Design the cushion for a hand strap on a 1.35 kg tester that people hold for an hour at a time. The webbing is 19 mm wide and lies double: 1.2 mm outer layer, 1.5 mm of hook-and-loop, 1.2 mm inner layer against the back of the hand. The inner layer is the strap's two tails, which come in from the ends of the straight run and cover 38 mm of it each. Measure from the top of the strap's straight run. It goes straight down for 87 mm, then bends toward the instrument at 8.5 mm radius, taken to the middle of the outer layer. The inner layer has to be peeled open for adjustment, so leave it free on the hand's side. The pad is sewn to the outer layer.

The steady load is 13 N. The webbing itself takes any snatch. It will see sweat, dust and -10 to 50 °C. We need 5,000 a year.

Bare 19 mm webbing over 87 mm presses with 13 N / 1,650 mm², about 8 kPa, and its edges cut in. I widen the bearing face to about 27 mm, which brings it to 5.5 kPa.

The pad is moulded foam with a cloth face. It sits over the outside of the strap, with a channel 19.1 mm wide that is open toward the hand. The lips beside the channel end level with the inner webbing to 0.1 mm, so the hand feels one surface, but for a gap of about 11 mm between the two tails, and these can still be peeled. The pad is 98 mm long: the whole straight run and 11 mm round the lower bend, where the hand's edge rests. Thickness varies from 7 to 8.5 mm, with large rounds on the outer edges. The channel's sides lean 4 degrees, so that the mould's halves can shut on each other there.

The model, in FreeCAD:

```python
"""Strap pad. A cushion whose channel takes both layers of the strap.

The origin is the middle of the tester's front face: x runs to the right, y to the rear and z up.
The top of the strap's straight run, from which the brief measures, is at x -149, y 19, z 35, in the middle of the outer layer.
"""

import math
import FreeCAD as App
import Part
from FreeCAD import Vector

CASE_H = 138
CASE_D = 39
SEAM = 19
SHUT_OFF = 4  # the lean of faces beside which a mould's halves shut on each other
STRAP_W, STRAP_T = 19, 1.2
STRAP_X, STRAP_KNEES = -149, [(35, 11), (-52, 8.5)]  # the hand loop, and z and radius of its two bends
PAD_LIP, PAD_ROWS = 3.2, [(0, 27, 7), (12, 27.5, 8), (28, 27, 7), (50, 28, 8), (72, 28, 8.5), (86, 28, 8), (93, 27.5, 7.5), (98, 27, 7)]  # along the strap, width, thickness


def strap_section(along):
    """The plane across the strap: x along its width, y toward its outer face."""
    (z0, _), (z1, r) = STRAP_KNEES
    straight = z0 - z1
    turn = max(0, along - straight) / r  # round the lower bend
    origin = Vector(
        STRAP_X + r - r * math.cos(turn),
        SEAM,
        z1 + max(0, straight - along) - r * math.sin(turn),
    )
    x_dir = Vector(0, -1, 0)
    normal = Vector(math.sin(turn), 0, -math.cos(turn))
    return App.Placement(origin, App.Rotation(x_dir, normal.cross(x_dir), normal))


def hand_side(out):
    """All that lies on the hand's side of a line which runs out beyond the strap's middle."""
    z, r = STRAP_KNEES[1]
    x, y = STRAP_X + r, SEAM - CASE_D
    outline = Part.makePolygon([
        Vector(x, y, z),
        Vector(x + 100, y, z - 100 * math.tan(math.radians(SHUT_OFF))),
        Vector(x + 100, y, z + 200),
        Vector(x, y, z + 200),
        Vector(x, y, z),
    ])
    return Part.Face(outline).makeOffset2D(r + out).extrude(Vector(0, 2 * CASE_D, 0))


def pad_channel():
    """The strap's room in the pad; its sides lean apart toward the hand."""
    x, z = STRAP_X - STRAP_T, -(CASE_H + CASE_D) / 2
    near = (STRAP_W + 0.1) / 2
    far = near + CASE_D * math.tan(math.radians(SHUT_OFF))
    outline = Part.makePolygon([
        Vector(x, SEAM - near, z),
        Vector(x + CASE_D, SEAM - far, z),
        Vector(x + CASE_D, SEAM + far, z),
        Vector(x, SEAM + near, z),
        Vector(x, SEAM - near, z),
    ])
    return Part.Face(outline).extrude(Vector(0, 0, CASE_H + CASE_D)).common(hand_side(STRAP_T / 2))


def pad_outline(wide, thick):
    """A trapezoid with sides at 86 degrees and its two outer corners rounded."""
    bottom, top = -PAD_LIP - 1, thick - PAD_LIP
    r = 0.7 * thick
    # centre of the right corner's arc
    cx = wide / 2 - (thick + 1) / math.tan(math.radians(86)) - r * math.tan(math.radians(86 / 2))
    cy = top - r
    right = [
        Vector(cx + r * math.cos(math.radians(a)), cy + r * math.sin(math.radians(a)), 0)
        for a in (4, 47, 90)
    ]
    left = [Vector(-p.x, p.y, 0) for p in reversed(right)]
    start, end = Vector(-wide / 2, bottom, 0), Vector(wide / 2, bottom, 0)
    return Part.Wire([
        Part.LineSegment(start, end).toShape(),
        Part.LineSegment(end, right[0]).toShape(),
        Part.Arc(*right).toShape(),
        Part.LineSegment(right[2], left[0]).toShape(),
        Part.Arc(*left).toShape(),
        Part.LineSegment(left[2], start).toShape(),
    ])


# foam and cloth facing are one body
sections = []
for along, wide, thick in PAD_ROWS:
    section = pad_outline(wide, thick)
    section.Placement = strap_section(along)
    sections.append(section)

# solid, not ruled, not closed, degree up to 8
pad = Part.makeLoft(sections, True, False, False, 8)
pad = pad.cut(hand_side(-PAD_LIP)).cut(pad_channel())

result = pad
Part.show(result)
```
